- Closes the rear of a robot joint over its electronics; removed for service.
- Datum: where the joint's axis (z) meets the axis of its side port (x).
- Joint barrel: 119 mm across, 111 mm inside. Its rim slopes by 10.5°, is at z = 46.5 on the axis and rises towards the port.
- Side port: 115 mm across, on the +x side. The cap must clear it.
- A foam gasket 3 mm thick lies on the rim and needs about a third of squeeze.
- Four M3 pillars end at z = 74.5, on a 98 mm circle at 45° to the axes.
- The screws are M3 button heads with nylon sealing washers 7 mm across, which close the holes.
- Wires loop up to z = 74 inside.
- Dust and splashes; people bump into it, so edges are round.
- 6,000 a year.

Six thousand a year pay for an injection mould, and PC-ABS takes knocks. The wall is 2.6 mm with 1.5° of draft, and the outer edge is rounded by 7 mm.

The pillars set the height. The screw bosses land on them at z = 74.5, which leaves 2 mm above the barrel's rim for the 3 mm gasket. The bosses run into the side wall, so they need no thin cores behind them. The heads sit in round recesses 3.9 mm deep, out of the way of sleeves.

The skirt's edge slopes by 13°, more than the rim. It laps two thirds of the barrel and keeps splashes off the gasket there, and rises over the port with about 1 mm to spare. On the port's side the gasket lies bare behind that gap, and only its squeeze keeps splashes out. A bead outside carries the skirt round the rebate that takes barrel and gasket; the skirt is 1.3 mm thick, half the wall. Its lower outer edge stands about 1.5 mm proud of the barrel, where people bump into it and a sharp edge would scrape them, so it is rounded by 0.5 mm. The mould parts at the top of this round.

The end face has grooves 3 mm wide and 1 mm deep at a pitch of 6 mm, round a plain oval. The wall keeps 1.6 mm under them.

The model, in build123d:

```python
"""Large cap."""

import math
from functools import cache
from build123d import *

SHOULDER_OFFSET = 140.5  # J1 to the upper arm
WRIST_OFFSET = 102.5  # forearm to J5, and J4 to J6
CLEAR = {3: 3.4, 4: 4.5, 5: 5.5, 6: 6.6, 8: 9}
MODULE = dict(
    name=("Large", "Small"),
    r=(59.5, 39),  # barrel
    end=(-64.5, -49),  # its output end
    port_r=(57.5, 37),
    port=(67, 45.5),  # face of the side port
    reach=(SHOULDER_OFFSET, WRIST_OFFSET),  # to the axis of the next module
    blend=(5, 4),  # between barrel and port
    relief=(0.8, 0.8),  # arched recess on each flank
    arch=(((-0.88, 0), (-0.66, 0.33), (-0.2, 0.5), (0.4, 0.3), (0.88, 0)), ((-1.15, 0), (-1, 0.15), (-0.58, 0.3), (0, 0.52), (0.42, 0.6), (0.78, 0.4), (0.88, 0))),  # its outline, in barrel radii
    arch_foot=(4, -4),  # from the output end: the large one leaves a bead, the small one runs out and round the back
    skirt=(45, 30),  # sloping edge of the cap, on the axis
    rim=(46.5, 31),  # sloping rim under it
    top=(81, 58),  # face of the cap
    cap_edge=(7, 3.5),
    bay=(55.5, 35.5),  # inside radius
    sleeve=(47, 28.5),  # outside radius of the motor sleeve
    rib_angles=((30, 90, 150, 210, 270, 330), (45, 135, 225, 315)),  # sleeve to wall
    rib=(9, 7),
    m=(4, 3),  # thread of coupling, reducer and plate screws
    couple_r=(50, 31.5),
    couple_angles=(tuple(90 * k + s for k in range(4) for s in (15, 75)), tuple(22.5 + 45 * k for k in range(8))),
    couple_screw=(12, 10),
    twist=(10, 12),  # of the keyhole coupling
    spigot=(45, 27.5),
    locating_screw=(12, 10),
    locating_seat=(55.5, 35.5),  # radius under its head
    flange_r=(56.5, 36.5),  # also the land on the housing
    flange_rim=(4.5, 3),
    flange_web=(5.5, 4),
    gear_size=(25, 14),  # hat-type strain wave reducer
    ratio=(121, 101),
    gear_r=(55, 35),
    gear_bolt_r=(51, 32),
    gear_bolts=(12, 8),
    gear_screw=(35, 25),
    spline_r=(42.5, 25),
    spline_w=(10, 6),
    spline_bolt_r=(38.5, 22),
    spline_screw=(25, 16),
    teeth_r=(31.75, 17.8),
    race_r=(44, 26.5),  # crossed roller bearing
    race_w=(18, 13),
    race_step=(3, 2),  # its inner ring stands out so far
    brim=(3, 2.5),  # flexspline's brim
    brim_r=(45, 28),  # its centring bore
    front_t=(5, 3.5),  # front plate
    rear_t=(7, 5),  # rear plate
    rear_bolt_r=(50.5, 31),
    rear_screw=(16, 12),
    stator_r=(42.5, 25),
    stack=(23, 14),
    coil=(5.5, 4),  # end windings
    slots=(18, 12),
    poles=(20, 14),
    gap_r=(31.5, 17.5),  # stator bore
    rotor_r=(25.5, 13),  # rotor bore
    shaft_r=(15, 8.5),  # bearing bore
    nose_r=(13, 7.5),  # seat of the wave generator
    nose_shoulder=(0.8, 0.5),
    tail_r=(13, 8),  # seat of the brake hub, and outside of the inner seal
    press=(0.04, 0.03),  # interference of both seats
    shaft_bore=(11, 6.5),
    bearing_r=(21, 13),  # also the seal's
    bearing_w=(7, 5),  # also the seal's
    tube_r=(10, 6),  # wire tube
    tube_bore=(8, 4.25),
    mouth=(8, 5),  # its bore at the output flange, where the small one takes a bush
    tube_flange=((19, 3), (13.5, 2)),  # radius and thickness
    tube_bolt_r=(15.5, 10.5),
    tube_screw=(8, 6),  # M3 with button heads, which leave the wires no edge
    tail_bearing_r=(13.5, 9),  # 6704 and 6701, between brake hub and wire tube
    inner_seal_w=(4, 3),
    gear_seals=((34, 47, 10.5), (19.2, 29.2, 6.5)),  # radii of the O-rings on the reducer's two faces, inside its screws, and round the wire tube
    hub_r=(17.5, 11),  # brake hub under the star
    hub_flange=(23, 14),  # also the friction discs and pressure rings
    clip=((16.5, 1.5), (10.5, 1.2)),  # DIN 471: groove radius and thickness
    bearing_spring=((4, 0.8, 0.65), (3, 0.5, 0.55)),  # wave washer: waves, thickness, squeeze; 215 and 70 N hold the rotor against the wave generator's thrust
    brake_spring=((3, 0.6, 0.75), (3, 0.35, 0.7)),  # 115 and 46 N
    knob=(28, 21),  # length of the release knob, which stands above the cable bracket
    star_arm=(12.5, 6.5),  # the arms that strike the brake pin taper from this width at the hub
    star_root=(10, 5),  # their blend into the star's ring
    pin_r=(34, 21.5),  # brake pin from the axis
    brake_angle=(112, 98),  # the motor leads leave at minus this
    ring_r=(19, 14.5),  # encoder rings of 32 pole pairs
    pole=(1.5, 1.28),  # their pole width
    board_bore=(10.2, 7),
    board_angles=((75, 195, 285, 345), (20, 150, 282)),  # the board's own standoffs
    post_r=(49, 30.5),  # standoffs and cap screws
    post_angles=((45, 135, 225, 315), (60, 180, 300)),
    posts=((40, 15), (35, 8)),  # under the cable bracket and the cap; they pass the board without touching it
    way_w=(12, 9),  # notch for the wires from the port
    brake_way=(96, 124),  # angle of the board's notch for the brake leads
    sockets=(dict(J1=(32, -16, 90), J2=(-32, -16, 90), J3=(37, 16, 0), J4=(-32, 16, 0), J5=(13.5, -30, 0), J6=(4, 37, 0), J7=(-6, -48, 90)),
             dict(J1=(20, -11, 90), J2=(-22, -9, 295), J3=(21, 12, 0), J4=(-22, 8, 0), J5=(3, -21.5, 90), J6=(-11, 17, 0), J7=(10, -18, 90))),  # x, y, heading
    grommet=((7.5, 10, 12.5), (4, 6, 8)),  # radius of its bore, its hole and its flanges
    sliding_t=(1.2, 0.8),  # sliding ring
    band_t=(1.8, 1.7),  # seam band
    band_stretch=(1.15, 0.75),  # it is moulded 2 % under size
    bundle_r=(2, 2),  # a wire set
    tie_r=((20, 28), (15.5,)),  # ties on the cable bracket's arm, at the end of the slack loops
    lead_in=(20, 15),  # where the wires come down in front of a terminal
    tails=(dict(port=(75, 55), tube=(48, 28), leads=(42, 41, 22, 50)), dict(port=(55, 45), tube=(55, 26), leads=(37, 34, 28, 42))),  # free lengths: power and bus; winding, phases, thermistor and brake
    amps=((9, 15), (3, 5.5)),  # in a phase: the most without end, and the drive's limit, which gives the peak torque
    rated=(87, 10),  # N m, the reducer's for its full life at 2000 rpm
    peak=(207, 34),
    speed=(150, 180),  # degrees a second
)
SKIRT_SLOPE = 13
RIM_SLOPE, SKIRT_PLAY = 10.5, 0.15  # the rim slopes less, so that the cap laps two thirds of the barrel and clears the port
SEAM_LAP = 1.8
SEAM_PLAY = 0.2
SEAT_RING = 11  # wall that carries the reducer
PILOT = 2  # centring steps
DIAPHRAGM_ROOM = 1.2  # of the flexspline's brim, which the front plate's register leaves free
WAVE_TRAVEL = 0.3  # what a fitted wave washer has left until it is flat
LINING_T = 0.5
PRESSURE_T = 1
STAR_T = 1
ENCODER_T, ENCODER_GAP, ENCODER_HUB = 2.5, 1.4, 5  # the gap includes the reading chip
ENCODER_LIP = 1
TUBE_STEP = 0.5
TAIL_BEARING_W = 4
BOARD_T = 1.6
BOARD_POST = 20
BRACKET_T = 1.5
GASKET_GAP = 2
CAP_WALL, CAP_DRAFT, CAP_BEAD, CAP_BEAD_H, CAP_RECESS = 2.6, 1.5, 1.4, 2.2, 4
CAP_RIB_PITCH, CAP_GROOVE, CAP_GROOVE_DEPTH, CAP_FIELD = 6, 3, 1, (17, 41)  # large cap
CAP_FACET_Y, CAP_FACET = 22, 15  # small cap


class Module:
    """One column of MODULE, and the heights that follow from it, from the output to the cap."""

    def __init__(j, column):
        # the sizes that the heights and the cap need
        j.r, j.end, j.port, j.reach, j.skirt, j.rim, j.top, j.cap_edge, j.bay, j.sleeve, j.m = [
            MODULE[key][column] for key in "r end port reach skirt rim top cap_edge bay sleeve m".split()]
        j.flange_web, j.gear_bolts, j.spline_w, j.race_w, j.race_step, j.brim, j.front_t, j.rear_t, j.stack, j.coil = [
            MODULE[key][column] for key in "flange_web gear_bolts spline_w race_w race_step brim front_t rear_t stack coil".split()]
        j.bearing_w, j.tube_r, j.tube_flange, j.inner_seal_w, j.bearing_spring, j.brake_spring, j.post_r, j.post_angles, j.posts, j.bundle_r = [
            MODULE[key][column] for key in "bearing_w tube_r tube_flange inner_seal_w bearing_spring brake_spring post_r post_angles posts bundle_r".split()]
        j.mate = j.port - j.reach  # coupling face of the output flange
        j.tube_foot = j.mate - j.tube_flange[1]
        j.spline = j.mate + j.flange_web
        j.race = j.spline + j.spline_w + j.race_step
        j.front = j.race + j.race_w + j.brim
        j.gear_pilot = j.front - j.brim + DIAPHRAGM_ROOM
        j.seat = j.front + j.front_t
        j.floor = j.seat + SEAT_RING
        j.front_bearing = j.seat + PILOT - j.bearing_w
        j.seal = j.front_bearing - 1.5 - j.bearing_w
        j.stator = j.seat + PILOT + 1 + j.coil
        j.stator_end = j.stator + j.stack
        j.deck = j.stator_end + j.coil + 1 + PILOT
        j.rear = j.deck + j.rear_t
        j.rear_bearing = j.rear - 2 - j.bearing_spring[1] - WAVE_TRAVEL - j.bearing_w
        j.star = j.rear + 3
        j.pressure = j.star + STAR_T + LINING_T
        j.groove = j.pressure + 2 * PRESSURE_T + j.brake_spring[1] + WAVE_TRAVEL
        j.board = j.rear + BOARD_POST
        j.motor_ring = j.board - ENCODER_GAP - ENCODER_T
        j.hub_top = j.motor_ring + ENCODER_LIP
        j.tail_bearing = j.hub_top - 0.3 - TAIL_BEARING_W
        j.tail = j.tail_bearing - 0.5 - j.inner_seal_w
        j.output_ring = j.board + BOARD_T + ENCODER_GAP
        j.tube_end = j.output_ring + ENCODER_T + ENCODER_HUB - ENCODER_LIP
        j.tube_seat = j.tube_r - TUBE_STEP
        j.bracket = j.rear + j.posts[0]
        j.boss = j.bracket + BRACKET_T + j.posts[1]
        j.seam = j.end + SEAM_LAP - SEAM_PLAY
        j.plate_r = j.bay - 1
        j.way_r = (j.sleeve + j.bay) / 2  # the wires pass between sleeve and wall
        j.tab = j.way_r - j.bundle_r - 0.5
        j.washer_t = {3: 0.5, 4: 0.8}[j.m]
        j.gear_angles = tuple((k + 0.5) * 360 / j.gear_bolts for k in range(j.gear_bolts))


LARGE, SMALL = Module(0), Module(1)
UP = (Align.CENTER, Align.CENTER, Align.MIN)
DOWN = (Align.CENTER, Align.CENTER, Align.MAX)


def polar(r, *angles):
    return [(r * math.cos(math.radians(a)), r * math.sin(math.radians(a))) for a in angles]


def level(z):
    return Plane.XY.offset(z)


def drill(plane, points, d, depth):
    with Locations(*[plane.location * Pos(*p) for p in points]):
        Cylinder(d / 2, depth, align=DOWN, mode=Mode.SUBTRACT)


def rim_plane(j, above=0):
    return level(j.rim + above).rotated((0, -RIM_SLOPE, 0))


def skirt_plane(j):
    return level(j.skirt).rotated((0, -SKIRT_SLOPE, 0))


def rim_outline(r):
    """A circle about the axis, as the sloping rim cuts it."""
    with BuildSketch() as outline:
        Ellipse(r / math.cos(math.radians(RIM_SLOPE)), r)
    return outline.sketch


def rim_band(j, r, above):
    """A drafted drum that hangs from a plane above the rim."""
    depth = 12
    with BuildPart() as band:
        loft([rim_plane(j, above - drop) * rim_outline(r + drop * math.tan(math.radians(CAP_DRAFT))) for drop in (depth, 0)], ruled=True)
    return band.part


@cache
def cap_dome(j, wall):
    """The cap's drafted outside; with a wall, the room in it. It runs on below the sloping rim."""
    low = j.rim - 20
    r = j.r - wall + 0.3
    with BuildPart() as dome:
        with Locations((0, 0, low)):
            Cone(r, r - (j.top - wall - low) * math.tan(math.radians(CAP_DRAFT)), j.top - wall - low, align=UP)
        if j is SMALL:
            for side in (1, -1):
                split(bisect_by=Plane((0, side * CAP_FACET_Y, j.top - wall)).rotated((-side * CAP_FACET, 0, 0)), keep=Keep.BOTTOM)
        fillet([e for e in dome.edges() if e.geom_type != GeomType.LINE and e.center().Z > j.rim], max(j.cap_edge - wall, 1.3))
    return dome.part


@cache
def cap_outside(j):
    with BuildPart() as bead:
        add(rim_band(j, j.r + CAP_BEAD, GASKET_GAP + CAP_BEAD_H))
        fillet(bead.faces().filter_by(GeomType.PLANE).sort_by(Axis.Z)[-1].edges(), 1)
    with BuildPart() as cap:
        add(cap_dome(j, 0))
        add(bead.part)
        if j is LARGE:  # grooves between the ribs, round a plain oval field
            face, grooves = j.r - j.cap_edge + 2, []
            for k in range(-8, 9):
                x = k * CAP_RIB_PITCH
                outer = math.sqrt(face**2 - x**2)
                inner = CAP_FIELD[1] * math.sqrt(max(1 - (x / CAP_FIELD[0]) ** 2, 0))
                grooves += [(x, side * (outer + inner) / 2, outer - inner) for side in (1, -1)] if inner else [(x, 0, 2 * outer)]
            with BuildSketch(level(j.top)):
                for x, y, length in grooves:
                    with Locations((x, y)):
                        SlotOverall(length, CAP_GROOVE, rotation=90)
            extrude(amount=-CAP_GROOVE_DEPTH, taper=10, mode=Mode.SUBTRACT)
        with BuildSketch(level(j.top)):  # screw recesses: round on the large cap, open to the edge on the small one
            with Locations(*[Rot(0, 0, a) * Pos(j.post_r - CAP_RECESS, 0) for a in j.post_angles]):
                if j is LARGE:
                    Circle(CAP_RECESS, align=(Align.MIN, Align.CENTER))
                else:
                    SlotOverall(5 * CAP_RECESS, 2 * CAP_RECESS, align=(Align.MIN, Align.CENTER))
        extrude(amount=j.boss + CAP_WALL - j.top, taper=2, mode=Mode.SUBTRACT)
        drill(level(j.boss + CAP_WALL), polar(j.post_r, *j.post_angles), CLEAR[3], CAP_WALL)
    return cap.part


@cache
def cap_room(j):
    with BuildPart() as room:
        add(cap_dome(j, CAP_WALL))
        with BuildSketch(level(j.top)):  # screw bosses, run into the wall
            with Locations(*[Rot(0, 0, a) * Pos(j.post_r + 8, 0) for a in j.post_angles]):
                SlotCenterToCenter(16, 2 * CAP_RECESS + 4)
        extrude(amount=j.boss - j.top, taper=2, mode=Mode.SUBTRACT)
        add(rim_band(j, j.r + SKIRT_PLAY, GASKET_GAP))  # rebate for the gasket and the barrel
    return room.part


@cache
def make_cap(j):
    with BuildPart() as cap:
        add(cap_outside(j))
        add(cap_room(j), mode=Mode.SUBTRACT)
        split(bisect_by=skirt_plane(j), keep=Keep.TOP)
        fillet(cap.faces().filter_by(GeomType.PLANE).sort_by(Axis.Z)[0].outer_wire().edges(), 0.5)  # the skirt's edge stands proud of the barrel
    return cap.part


result = make_cap(LARGE)
```
